Lower frame of a dental articulator, a hinged bench instrument for plaster casts. It joins two uprights that stand on the bench, and itself needs support at the front. Millimetres; origin on the bench under the column's axis, x rearward, z up.

- Column: 20 across, foot at z 22.5, M5 thread.
- Mounting plate, in the column's place: seat z 24; 45° pegs 1.6 high, 7.9 and 5.9 across, at x −23.5 and 17.5.
- Knob below: M5 stud, bearing face z 14.5.
- Bite table: underside z 24; stem 4.95 across, 8 long, at x −59; M4 set screw from the front at z 19.
- Uprights: grooves z 23.5 to 34, flanks ±0.015, from y ±35.5 to ±37.5, open at both ends, x 54.5 and about 72; M5 screws at x 64.5, z 29, reaching 9.3 past the groove floor.
- Each upright brings 4.7 N m fore and aft.
- Weight steadies the instrument; up to 300 g is welcome.
- Wet plaster. 4,000 a year.

Weight is wanted and the shape is intricate, so I die-cast it in zinc, at more than twice aluminium's density, and powder coat it against plaster with the fits masked.

The plate is 7 mm deep, pocketed from below to a 3.5 mm roof. One cored front foot reaches the bench, which makes three points with the uprights. The column stands in a recess 1.5 mm below the plate's seat, and two conical dimples take the pegs.

At the rear, two raised pads end in keys 18 mm long and 10.47 mm high, giving 0.03 mm of nominal play in the grooves. A casting cannot hold that, so the pads are cast 0.7 mm long, and ends and flanks are milled in one holding. The uprights cover 16.5 mm of the keys' length, so the 4.7 N m acts as a couple of about 430 N over 11 mm, with a peak of some 52 MPa on a 2 mm deep flank, which zinc carries. The M5 threads open into the pads' cores about 10 mm in, some 0.8 mm past the screws' tips.

The part in FreeCAD (millimetres):

```python
"""Base."""

from math import copysign, cos, radians, tan
import FreeCAD as App
import Part
from FreeCAD import Vector

DIMPLES, DIMPLE_DEPTH = [(-23.5, 8), (17.5, 6)], 2  # for a mounting plate's pegs: x from its screw, diameter
DRAFT = 3
TAP_DRILL = {4: 3.3, 5: 4.2, 6: 5}
BASE_TOP, BASE_BOTTOM, BASE_WALL, BASE_EDGE = 24, 17, 3.5, 0.8
BASE_PLAN = [(-60, 7.5, 0), (-30.5, 7.8, 15), (-11.5, 28.7, 24), (40, 28.7, 40), (57.5, 31.5, 0), (57.5, 18, 0), (21, 18, 14)]
BASE_SIDE = [(-70, 0, 0), (-70, BASE_TOP, 0), (39.5, BASE_TOP, 12), (58, 33, 0), (58, 0, 0)]
BASE_KEEL = [(BASE_BOTTOM, 21, 6), (22, 29, 0), (22, 33, 0), (40, 33, 0)]  # the underside: z, y, radius
BASE_POCKET = [(-52, 4, 2), (-28.5, 4.3, 15), (-14, 19, 12), (17.5, 19, 4)]
FOOT = [(BASE_TOP, -60.2, 13.4, 15.6), (0, -61.6, 9.2, 11.2)]  # z, centre x, length, width
PAD_BOTTOM, PAD_TOP, PAD_END, PAD_STOCK = 23, 34.5, 37.5, 0.7
KEY_BOTTOM, KEY_TOP, KEY_ROOT, KEY_PLAY = 23.5, 34, 35.3, 0.03  # each pad ends in a milled key, a push fit in its post's groove
PAD_PLAN = [(55.5, 17, 1.5), (55.5, PAD_END + PAD_STOCK, 0), (73.5, PAD_END + PAD_STOCK, 0), (73.5, 17, 14)]
PAD_CORES = [(50.5, 24.5, 25, 9, 6), (63.5, 24.2, 32, 10.5, 6)]  # x, y, roof, length, width
WEB_PLAN, WEB_HOLLOW = [(49, 20, 0), (64, 20, 0), (72, 7.5, 2)], [(40, 26, 0), (57, 26, 0), (73, 0, 12)]
WEB_TOP, WEB_RIM_TOP = 26.5, 28.5
SEAT_D, SEAT_Z, BASE_BOSS_Z = 21.6, 22.5, 14.5
EJECTOR_MARKS = [(-3, 18.5), (11, 20.5)]
STEM_X, STEM_D, STEM_LENGTH = -59, 5, 8
FOOT_FRONT, TABLE_SCREW_Z = -67, 19
POST_SCREW_X = 64.5
POST_SCREW_Z = 29
POST_SCREW_D = 5
STUD_HOLE = 5.3
SIDES = (-1, 1)
UP, DOWN = (0, 0, 1), (0, 0, -1)


def slope(degrees):
    return tan(radians(degrees))


def place(piece, at, way):
    """Stands a piece's z axis along a direction."""
    stand = App.Placement(Vector(*at), App.Rotation(Vector(0, 0, 1), Vector(*way)))
    piece.Placement = stand.multiply(piece.Placement)
    return piece


def both_sides(half):
    return half + [(x, -y, r) for x, y, r in half[::-1] if y]


def block(x, y, length, width, radius):
    """The corners of a rounded rectangle about its centre."""
    return [(x + i * length / 2, y + j * width / 2, radius) for i, j in ((-1, -1), (1, -1), (1, 1), (-1, 1))]


def outline(corners, z=0, inset=0):
    """A wire through (x, y, radius) corners, drawn in by an inset."""
    if sum(a[0] * b[1] - a[1] * b[0] for a, b in zip(corners, corners[1:] + corners[:1])) < 0:
        corners = corners[::-1]
    points = [Vector(x, y, z) for x, y, _ in corners]
    bends = []
    for i, point in enumerate(points):
        radius = corners[i][2]
        u = (point - points[i - 1]).normalize()
        v = (points[(i + 1) % len(points)] - point).normalize()
        corner = point + Vector(-u.y - v.y, u.x + v.x, 0) * (inset / (1 + u.dot(v)))
        if radius:
            # an inset tightens the outer corners and opens the inner ones
            radius -= copysign(inset, u.cross(v).z)
            half_turn = u.getAngle(v) / 2
            reach = radius * tan(half_turn)
            middle = corner + (v - u).normalize() * (radius / cos(half_turn) - radius)
            bends.append((corner - u * reach, middle, corner + v * reach))
        else:
            bends.append((corner, None, corner))
    edges = []
    for i, (start, middle, end) in enumerate(bends):
        edges.append(Part.LineSegment(bends[i - 1][2], start).toShape())
        if middle is not None:
            edges.append(Part.Arc(start, middle, end).toShape())
    return Part.Wire(edges)


def drafted(corners, z, height, taper):
    """A drafted block on an outline, up or down from a height."""
    sections = [outline(corners, z), outline(corners, z + height, abs(height) * slope(taper))]
    return Part.makeLoft(sections, True, True)


def edges_at(shape, z):
    """The edges that lie at a height."""
    return [e for e in shape.Edges if all(abs(v.Z - z) < 0.001 for v in e.Vertexes)]


def turned(profile):
    """A solid of revolution about z, from (r, z, radius) corners."""
    solid = Part.Face(outline(profile)).revolve(Vector(0, 0, 0), Vector(0, 1, 0), 360)
    return solid.rotated(Vector(0, 0, 0), Vector(1, 0, 0), 90)


def boss(at, way, d, height, taper=DRAFT, edge=0):
    """A drafted round boss, or the core of a hole."""
    piece = turned([(0, 0, 0), (d / 2, 0, 0), (d / 2 - height * slope(taper), height, edge), (0, height, 0)])
    return place(piece, at, way)


def core_out(x, y, roof, length, width):
    """A drafted pocket from below, on each side."""
    pockets = []
    for s in SIDES:
        pocket = drafted(block(x, s * y, length + 1, width + 1, width / 2), roof - 10, 10, 4)
        pockets.append(pocket.makeFillet(1, edges_at(pocket, roof)))
    return pockets


def drill(at, along, d, depth, tap=0, tap_depth=0):
    """A drilled hole with its point, plain or tapped."""
    hole = turned([(0, 0, 0), (d / 2, 0, 0), (d / 2, depth, 0), (0, depth + 0.3 * d, 0)])
    if tap:
        hole = hole.fuse(Part.makeCylinder(tap / 2, tap_depth))
    return place(hole, at, along)


def tapped(at, along, size, tap_depth, depth):
    return drill(at, along, TAP_DRILL[size], depth, tap=size, tap_depth=tap_depth)


BASE_HOLES = [
    drill((0, 0, SEAT_Z), DOWN, STUD_HOLE, 10),
    drill((STEM_X, 0, BASE_TOP), DOWN, STEM_D, STEM_LENGTH + 0.5),
    tapped((FOOT_FRONT, 0, TABLE_SCREW_Z), (1, 0, 0), 4, 8, 9.2),
    *[tapped((POST_SCREW_X, s * PAD_END, POST_SCREW_Z), (0, -s, 0), POST_SCREW_D, 12.2, 13.5) for s in SIDES],
]


def is_plate_rim(edge):
    """The plate's top edges, but for its front and rear ends and the lines across the ramps."""
    box = edge.BoundBox
    return box.ZMin > PAD_BOTTOM + 0.5 and (box.XLength > 0.01 or 20 < edge.CenterOfMass.x < 22)


def is_web_joint(edge):
    """The edges where the web runs into the ramps."""
    c = edge.CenterOfMass
    return 48 < c.x < 57.55 and 17 < abs(c.y) < 21 and PAD_BOTTOM + 0.1 < c.z < WEB_TOP + 0.1


def base_casting():
    roof, seat_floor = BASE_TOP - BASE_WALL, SEAT_Z - BASE_WALL
    pocket = drafted(both_sides(BASE_POCKET), BASE_BOTTOM, roof - BASE_BOTTOM, 6)
    pocket = pocket.makeFillet(1, edges_at(pocket, roof))

    # web with a raised rear rim
    web = drafted(both_sides(WEB_PLAN), PAD_BOTTOM, WEB_RIM_TOP - PAD_BOTTOM, DRAFT)
    web = web.cut(drafted(both_sides(WEB_HOLLOW), WEB_RIM_TOP, WEB_TOP - WEB_RIM_TOP, 50))
    web = web.makeFillet(BASE_EDGE, [e for e in edges_at(web, WEB_TOP) if e.BoundBox.XMax < 49.5])

    # pad, keys into a post
    pad = drafted(PAD_PLAN, PAD_BOTTOM, PAD_TOP - PAD_BOTTOM, 2)
    pad = pad.makeFillet(BASE_EDGE, [e for e in edges_at(pad, PAD_TOP) if e.CenterOfMass.y < PAD_END])

    # plate and ramps, drafted up and down from the parting
    base = drafted(both_sides(BASE_PLAN), PAD_BOTTOM, 12, DRAFT)
    side = Part.Face(outline(BASE_SIDE, -40)).extrude(Vector(0, 0, 80))
    base = base.common(side.rotated(Vector(0, 0, 0), Vector(1, 0, 0), 90))
    base = base.makeFillet(BASE_EDGE, [e for e in base.Edges if is_plate_rim(e)])
    base = base.fuse(drafted(both_sides(BASE_PLAN), PAD_BOTTOM, -7, 4))
    keel = Part.Face(outline([(y, z, r) for z, y, r in both_sides(BASE_KEEL)], -80)).extrude(Vector(0, 0, 160))
    base = base.common(keel.rotated(Vector(0, 0, 0), Vector(1, 1, 1), 120))
    base = base.cut(pocket)

    # front foot, cored from both ends
    foot = Part.makeLoft([outline(block(x, 0, length, width, 2.4), z) for z, x, length, width in FOOT], True)
    foot = foot.makeFillet(1, edges_at(foot, 0))
    base = base.fuse(foot)
    base = base.cut(boss((FOOT[1][1], 0, 0), UP, 4.8, 11))
    base = base.cut(boss((STEM_X, 0, BASE_TOP), DOWN, STEM_D - 0.5, STEM_LENGTH + 0.5))

    base = base.fuse(web)
    base = base.makeFillet(0.6, [e for e in base.Edges if is_web_joint(e)])
    base = base.fuse(pad).fuse(pad.mirror(Vector(0, 0, 0), Vector(0, 1, 0)))
    for sizes in PAD_CORES:
        for core in core_out(*sizes):
            base = base.cut(core)

    # screw boss, column seat, dimples and ejector marks
    base = base.fuse(turned([(0, SEAT_Z, 0), (15, SEAT_Z, 0), (15, roof, 0), (13, roof, 1), (12, seat_floor, 1), (6.7, seat_floor, 1), (6.4, BASE_BOSS_Z, 0), (0, BASE_BOSS_Z, 0)]))
    base = base.cut(boss((0, 0, BASE_TOP), DOWN, SEAT_D, BASE_TOP - SEAT_Z, 8, 0.5))
    base = base.cut(boss((0, 0, BASE_BOSS_Z), UP, STUD_HOLE - 0.4, SEAT_Z - BASE_BOSS_Z))
    for x, d in DIMPLES:
        base = base.cut(boss((x, 0, BASE_TOP), DOWN, d, DIMPLE_DEPTH, 45, 1.5 * (d > 6)))
    for x, y in EJECTOR_MARKS:
        for s in SIDES:
            base = base.cut(boss((x, s * y, BASE_TOP), DOWN, 9, 0.2, 60))
    return base.removeSplitter()


# the keys' ends and flanks are milled
key_height = KEY_TOP - KEY_BOTTOM - KEY_PLAY
milled = Part.makeBox(200, 2 * KEY_ROOT, 100, Vector(-100, -KEY_ROOT, -50)).fuse(
    Part.makeBox(200, 2 * PAD_END, key_height, Vector(-100, -PAD_END, (KEY_BOTTOM + KEY_TOP - key_height) / 2))
)
base = base_casting().common(milled)
for hole in BASE_HOLES:
    base = base.cut(hole)

result = base
Part.show(result)
```
